Each front wheel of a throwable robot turns on a fixed hollow support, with the driven axle running through it. Please design that support. z = 0 is the hull's outer face, z outward.

The hull offers a 30 mm bore, free for 6 mm, and six M4 screws on a 40 mm circle at 35, 145, 200, 245, 295 and 340°. On the robot's left, those at 145, 245 and 295° pass through its wall into the motor mount, each with an O-ring there; the one at 35° opens into the hull too, and is set in thread sealant. On the right, those at 35 and 145° change places. The joint must be watertight.

Outside, it carries a ball bearing (25 x 37 x 10) at z 7.5 to 17.5 and a needle race (20 x 25 x 16.5) at z 27.5 to 44, held by a circlip. A loose spacer fills z 17.5 to 27.5 between them, and its last 1.2 mm reaches in to 20.2 mm, against the race. A 2 mm rubber ring fills z 5.8 to 7.5. The wheel hub begins at z 5, and in a side blow it should land on the support after 0.5 mm.

Inside run a 10 mm axle, its 12 x 24 x 6 bearing at z -5 to 1 and a 10 x 14 x 3 seal at z 33. A turning 13 mm boss reaches in to z 38. The end must stay below z 47.

Worst landing: 7 kN across the axis at z 45.5. We need 600 a year.

The landing bends this part like a short cantilever. The weakest section is where the 25 mm bearing seat starts, at z 5.8: 7 kN x 39.7 mm = 278 N m on a ring of 25 over 18 mm gives 248 MPa. 6061-T6, with a yield of 240, would just give way there, so I turn it from 7075-T6, which yields at 503. Being round, it suits a lathe, with only the flange holes to drill, and anodising protects it.

A 6 mm spigot with an O-ring groove centres and seals it in the hull. The 50 mm flange is 4.5 mm thick, which puts its face exactly 0.5 mm from the hub as a stop. Its screws are countersunk, so the hub can land flat.

The outside steps from 25 to 20 mm for the two bearings and has a circlip groove at z 44. The bore is 24 mm for the axle's bearing, 18 mm behind it, and narrows to 12 mm under the step. From z 33 it opens to 14 mm for the seal and the boss. The hole pattern is symmetrical about the vertical, so one part fits both sides.

The model, in CadQuery:

```python
"""Carrier. The hollow axle of a front wheel; the driven axle runs through it."""

from math import cos, radians, sin
import cadquery as cq

CLEAR = {2: 2.4, 2.5: 2.9, 3: 3.4, 4: 4.5}
CSK = {3: 6.8, 4: 9.2, 5: 11.3}
SLIP = 0.04
LEAD = 0.5
SIDE_X = 72
DRUM_END_X = 117
WHEEL_FLANGE = 2  # thickness of the wheel's own flange, clamped between the hub's outer end and its cap
CAP_SPIGOT = WHEEL_FLANGE + 1
CAP_X = DRUM_END_X + WHEEL_FLANGE - CAP_SPIGOT
HUB_BEARING = (25, 37, 10)
HUB_BEARING_Z = 7.5
NEEDLE_RACE = (20, 25, 16.5)
RACE_Z = CAP_X - SIDE_X - NEEDLE_RACE[2]
SPACER_LIP = 1.2
BUFFER_GAP = 1.7
NOSE_SHOULDER = 29
NOSE_L = 46.5
NOSE_FLANGE = 50
NOSE_FLANGE_T = 4.5
NOSE_CIRCLE = 40
CLIP_GROOVE = 1.3
THROUGH_ANGLES, BLIND_ANGLES, NOTCH_ANGLE = (145, 245, 295), (200, 340), 35  # of the screws that pass through the hull's wall, of those that end blind in it, and of the tapped one that opens into the hull
AXLE_BEARING, AXLE_BEARING_Z, AXLE_SEAL, AXLE_SEAL_Z = (12, 24, 6), -5, (10, 14, 3), 33  # bearing 6901
CARRIER_SPIGOT = (30, 6)
CARRIER_BORE = 12
CARRIER_RELIEF = (18, 20)


def polar(r, angle):
    return r * cos(radians(angle)), r * sin(radians(angle))


def spun(points):
    """The half section through (diameter, z) points, revolved about Z."""
    return cq.Workplane("XZ").polyline([(d / 2, z) for d, z in points]).close().revolve(360, (0, 0, 0), (0, 1, 0))


FLANGE_HOLES = [polar(NOSE_CIRCLE / 2, a) for a in (*THROUGH_ANGLES, NOTCH_ANGLE, *BLIND_ANGLES)]


def groove(d, z0, z1, beyond):
    return spun([(d, z0), (beyond, z0), (beyond, z1), (d, z1)])


NOSE_CLIP = (19, CAP_X - SIDE_X, CAP_X - SIDE_X + CLIP_GROOVE)  # DIN 471


def nose_profile(spigot, reach):
    """The outside of the carrier, from its spigot to its tip. The flange's inner edge is bevelled, to guide the hull's cover down behind it."""
    flange, thick, ball, race = NOSE_FLANGE, NOSE_FLANGE_T, HUB_BEARING[0] - 0.01, NEEDLE_RACE[0] - 0.01
    shoulder, step = HUB_BEARING_Z - BUFFER_GAP, RACE_Z - SPACER_LIP - 0.3
    return [(spigot - 1, -reach), (spigot - SLIP, -reach + 0.8), (spigot - SLIP, 0), (flange - 1.6, 0), (flange, 0.8), (flange, thick - 0.3), (flange - 0.6, thick), (NOSE_SHOULDER, thick),
            (NOSE_SHOULDER, shoulder), (ball, shoulder), (ball, step - 1), (ball - 1, step), (race, step), (race, NOSE_L - 0.3), (race - 0.6, NOSE_L)]


def carrier_section():
    (spigot, reach), (relief, depth), seal, bearing = CARRIER_SPIGOT, CARRIER_RELIEF, AXLE_SEAL[1], AXLE_BEARING[1]
    floor = AXLE_BEARING_Z + AXLE_BEARING[2] + 0.3  # the axle's bearing floats
    return [(bearing, LEAD - reach), (bearing + 0.6, -reach), *nose_profile(spigot, reach), (seal + 0.8, NOSE_L), (seal, NOSE_L - 0.7), (seal, AXLE_SEAL_Z), (CARRIER_BORE, AXLE_SEAL_Z),
            (CARRIER_BORE, depth + (relief - CARRIER_BORE) / 2), (relief, depth), (relief, floor), (bearing, floor)]


CARRIER_GLAND = (CARRIER_SPIGOT[0] - 2.4, -3, -1)  # diameter, z from, z to

carrier = (
    spun(carrier_section())
    .cut(groove(*CARRIER_GLAND, CARRIER_SPIGOT[0]))
    .cut(groove(*NOSE_CLIP, NEEDLE_RACE[0] + 1))
    .copyWorkplane(cq.Workplane("XY", origin=(0, 0, NOSE_FLANGE_T)))
    .pushPoints(FLANGE_HOLES)
    .cskHole(CLEAR[4], CSK[4], 90)
)

result = carrier
```
